The docking nose of a robotic mower is a shallow hollow arm. This part is its lower half and carries the charging contacts.

Datum: centre line, where the nose's underside meets the front panel. Distances run forward.

- Panel: leans 7.65° forward. Two M6 screws come through it 36 mm to each side, 23 mm up, with a Ø14 grommet for the leads between them. They end in a tapped plate, 121 × 36 × 8 mm, that is welded inside this part against the panel's side.
- Contact block, 0.4 kg, hung underneath: centred at 122.5 mm, with M5 screws 75 mm ahead and behind, and a lead hole of up to 18 mm at its centre.
- Docking pins: Ø14, upright, at 230.5 mm and 69 mm to each side, reaching 11 mm above the underside. A steel rib, 5 mm thick and 24 mm high, is welded across the inside of this part between them and backs its walls.
- Cover: closes the top and is welded to this part; its front wall's inner face is at 242 mm and its lower edge 34 mm up.
- Load: 200 N of hand pressure on the tip.
- Rain from all sides. 300 a year.

Folded into an open box, 1.5 mm sheet is stiff enough by itself, and the cover then only has to keep the rain out. The tray is laser-cut from DC01 and folded up on four sides. Its four corner seams are then TIG welded from the bends up; the small gaps left at their feet drain it.

It is 124 mm wide, so the two docking pins lie against its side walls and can be welded there. It is 42 mm deep, which laps the cover's edge by 8 mm. The front wall touches the inside of the cover. The rear wall leans by the panel's 7.65° and lies flat on it, with 6.6 mm holes for the screws and a 14 mm hole for the lead.

Leaning on the tip gives 200 × 240 = 48 N m at the panel. The open section has a modulus of about 1,490 mm³, so the stress is 32 MPa. This needs the welds at the rear corners: the floor's fold alone has 124 × 1.5² / 6 = 46.5 mm³ and would see about 1,030 MPa. In the floor, an 18 mm hole passes the charging leads, and two clinch-nut holes take the contact block from below. The nuts are pressed in before the cover is welded on, as no press reaches them afterwards. The tray is powder coated after welding, with the threads of the nuts and of the tapped plate masked.

The part in OpenSCAD (millimetres):

```openscad
/*
Nose tray.

x points to the machine's left, y to its rear, z up. The origin is on the ground under the middle of the rear axle;
the brief's datum lies at (0, -782.5, 461), and its forward distances run toward -y.
*/

$fn = 96;

SKIN = 1.5;
SEAM = 0.2;  // root gap of a corner weld
CLEAR_M6 = 6.6;  // clearance hole
CLINCH_HOLE_M5 = 6.4;
FLOOR_Z = 368;
HOOD_NOSE = [225, -764, 520];
HOOD_PEAK = [250, -212, 585];
PANEL_FOOT = [153, -770];
PANEL_TOP_Y = -790;
NOSE_TIP = [81, -1026];
TRAY_X = 62;
TRAY_Z = 461;
TRAY_H = 42;
NOSE_WAY_D = 14;
SIDES = [1, -1];
eps = 1;

// Height of the hood's front top, or of the panel's lip that continues it.
function hood_top(y) =
    HOOD_NOSE[2] + (y - HOOD_NOSE[1]) * (HOOD_PEAK[2] - HOOD_NOSE[2]) / (HOOD_PEAK[1] - HOOD_NOSE[1]);

PANEL_LEAN = atan2(PANEL_FOOT[1] - PANEL_TOP_Y, hood_top(PANEL_TOP_Y) - FLOOR_Z);

function panel_y(z) = PANEL_FOOT[1] - (z - FLOOR_Z) * tan(PANEL_LEAN);

front = NOSE_TIP[1] + SKIN;
rear = panel_y(TRAY_Z);

// Folds have an inner radius of SKIN
bend_r = 2 * SKIN;
bend_z = TRAY_Z + bend_r;
seam_back = SKIN + SEAM / 2;

// Distance from a sharp outer corner to the start of its fold
function setback(lean = 0) = bend_r * tan((90 + lean) / 2);

floor_front = front + setback();
floor_rear = rear - setback(PANEL_LEAN);
floor_x = TRAY_X - setback();

function arc(centre, r, from, to, steps = 24) =
    [for (i = [0:steps]) let (a = from + (to - from) * i / steps) centre + r * [cos(a), sin(a)]];

// Section of a folded channel; its second wall leans inward.
module channel(from, to, height, lean = 0) {
    c1 = [from + setback(), bend_z];
    c2 = [to - setback(lean), bend_z];
    top = TRAY_Z + height;
    tip = [to - height * tan(lean), top];
    polygon(concat(
        [[from, top]],
        arc(c1, bend_r, 180, 270),
        arc(c2, bend_r, -90, lean),
        [tip, tip - SKIN * [cos(lean), sin(lean)]],
        arc(c2, SKIN, lean, -90),
        arc(c1, SKIN, 270, 180),
        [[from + SKIN, top]]
    ));
}

// Floor with the front and rear walls, relieved at the corners of the folds
module floor_and_ends() {
    difference() {
        rotate([90, 0, 90])
            linear_extrude(2 * (TRAY_X - seam_back), center = true)
                channel(front, rear, TRAY_H, PANEL_LEAN);
        for (side = SIDES)
            translate([side * (floor_x + TRAY_X) / 2, 0, 0])
                rotate([90, 0, 90])
                    linear_extrude(TRAY_X - floor_x, center = true)
                        polygon([
                            [front - eps, bend_z],
                            [front - eps, TRAY_Z - eps],
                            [rear + eps, TRAY_Z - eps],
                            [floor_rear, bend_z] + (bend_r + 2 * eps) * [cos(PANEL_LEAN), sin(PANEL_LEAN)],
                            [floor_rear, bend_z]
                        ]);
    }
}

// Folds along the sides, reaching a little way up into the side walls
module side_folds() {
    translate([0, floor_rear, 0])
        rotate([90, 0, 0])
            linear_extrude(floor_rear - floor_front)
                channel(-TRAY_X, TRAY_X, bend_r + eps);
}

module side_walls() {
    top = TRAY_Z + TRAY_H;
    rear_back = seam_back / cos(PANEL_LEAN);
    for (side = SIDES)
        translate([side * (TRAY_X - SKIN / 2), 0, 0])
            rotate([90, 0, 90])
                linear_extrude(SKIN, center = true)
                    polygon([
                        [front + seam_back, bend_z],
                        [panel_y(bend_z) - rear_back, bend_z],
                        [panel_y(top) - rear_back, top],
                        [front + seam_back, top]
                    ]);
}

// A place on the front panel's face, z outward.
module on_panel(x, z) {
    translate([x, panel_y(z), z])
        rotate([90 + PANEL_LEAN, 0, 0])
            children();
}

// Hole through a sheet that lies on either side of the place.
module pierce(d, reach = 2) {
    cylinder(d = d, h = 2 * reach, center = true);
}

difference() {
    union() {
        floor_and_ends();
        side_folds();
        side_walls();
    }

    // Nose seats and the way between them
    for (side = SIDES)
        on_panel(36 * side, TRAY_Z + 23) pierce(CLEAR_M6);
    on_panel(0, TRAY_Z + 23) pierce(NOSE_WAY_D);

    // Contact block
    translate([0, -905, TRAY_Z]) {
        pierce(18);
        for (side = SIDES)
            translate([0, side * 150 / 2, 0]) pierce(CLINCH_HOLE_M5);
    }
}
```
